The back of a small outdoor key box needs closing, 50,000 times a year. The plate also carries the box when it is screwed to a wall.

Take x from the centreline, y up from the box's foot and z forward from its back plane, in mm. The plate lies inside the housing's skirt: half-width 42.2 at y 52 with sides hollow at R 272, foot at y 2.2, top at y 112.8 with R 218, corners R 17.3 above and R 11.8 below. Housing walls bear on it at z 1.5.

Four lugs at x ±24.5, y 16 and 84 take M3 × 6 screws from the front, heads at z 6.2. Their 3.4 holes widen to 5.3 for the last 1.6 mm next to the plate.

Wall screws are 4 mm and are driven from inside, between the lugs. A spring presses on it with 4.4 N at x −9.75, y 85. A door pull adds 100 N forward at y 100.

A pull at y 100 tips the housing about the lower screws and puts 100 × 84/68 = 124 N on the upper two, or 62 N each. That is little for an M3 screw, but thin sheet gives it few threads. The plate is 1.5 mm DC01 steel, stamped and powder-coated. At M3's 0.5 mm pitch, flat sheet would give three turns. Collars drawn 1.3 mm forward into the lugs' wider ends raise the tapped length to 2.8 mm, and the screw fills about 2.6 of it.

The outline keeps 0.3 mm from the skirt all round, which leaves room for the coating. Four 4.5 mm holes for the wall screws lie at x ±24, y 26 and 74. Each is 10 mm from a housing screw, so the pull passes from wall to lug over a short stretch of sheet. The rest stays flat and gives the spring its seat.

The part in CadQuery (millimetres):

```python
"""Back plate."""

import cadquery as cq

BODY = dict(waist=44.4, waist_y=52, side_r=270, top=115, crown_r=220, head_r=19.5, foot_r=14, base=0)
WALL = 2.2
BACK_T = 1.5
BACK_SCREWS = [(x, y) for x in (-24.5, 24.5) for y in (16, 84)]  # all clear of the open door
BACK_THREAD, BACK_COLLAR = 3, (4.5, 1.3)  # M3, tapped in collars drawn from the back plate
WALL_HOLE, WALL_HOLES = 4.5, [(x, y) for x in (-24, 24) for y in (26, 74)]  # for 4 mm wall screws, each beside a back screw


def outline(shape, inset, thickness):
    """A plate of the body's outline, drawn in by the inset."""
    low, high = shape["base"] + inset, 130
    crown = (
        cq.Workplane("XY")
        .moveTo(0, shape["top"] - shape["crown_r"])
        .circle(shape["crown_r"] - inset)
        .extrude(thickness)
    )
    side = (
        cq.Workplane("XY")
        .moveTo(shape["waist"] + shape["side_r"], shape["waist_y"])
        .circle(shape["side_r"] + inset)
        .extrude(thickness)
    )
    return (
        cq.Workplane("XY")
        .moveTo(0, (low + high) / 2)
        .rect(120, high - low)
        .extrude(thickness)
        .intersect(crown)
        .cut(side)
        .cut(side.mirror("YZ"))
        .edges("|Z").edges(">Y").fillet(shape["head_r"] - inset)
        .edges("|Z").edges("<Y").fillet(shape["foot_r"] - inset)
    )


collars = (
    cq.Workplane("XY")
    .pushPoints(BACK_SCREWS)
    .circle(BACK_COLLAR[0] / 2)
    .extrude(BACK_T + BACK_COLLAR[1])
)

plate = (
    outline(BODY, WALL + 0.3, BACK_T)
    .union(collars)
    .cut(cq.Workplane("XY").pushPoints(WALL_HOLES).circle(WALL_HOLE / 2).extrude(BACK_T))
    .cut(cq.Workplane("XY").pushPoints(BACK_SCREWS).circle(BACK_THREAD / 2).extrude(BACK_T + BACK_COLLAR[1]))
)

result = plate
```
